Six disc springs, 8 mm outside and 4.2 inside, press a piezo stack together with 147 N, and this collar passes their force on. It is fixed on the rear end of a hardened plunger that is 4.03 mm in diameter over its last 2.5 mm and 3.96 mm ahead of that. The springs push on the collar's front; the stack's flat 6 mm button stands right behind the plunger's end. All of it moves 0.03 mm in an 8.5 mm bore, which must guide the plunger's rear. 300 a year.

A separate collar lets the plunger be ground as a plain rod. It slides on over the 3.96 mm front and is pressed onto the last 2.5 mm; a chamfer at the rear of its 4 mm bore leads it on.

At 2.5 mm thick it ends flush with the plunger. The 147 N therefore goes straight into the button, through the ring outside the plunger, and doesn't load the press fit.

The outside is 8.38 mm, which guides in the bore with 0.06 mm per side. The front edge is left without a chamfer, so the spring's 8 mm rim lies fully on the face.

The spring's rim would mark soft metal, so I use 42CrMo4 as sold, at about 30 HRC, which can still be turned and reamed without later heat treatment.

CAD program (CadQuery, mm):

```python
"""Plunger collar."""

import cadquery as cq

PLUNGER_D, PLUNGER_FLANGE_D, PLUNGER_FLANGE_T = 4, 8.38, 2.5

collar = (
    cq.Workplane("XY")
    .circle(PLUNGER_FLANGE_D / 2)
    .circle(PLUNGER_D / 2)
    .extrude(PLUNGER_FLANGE_T)
    .faces(">Z")
    .edges()
    .chamfer(0.2)
)

result = collar
```
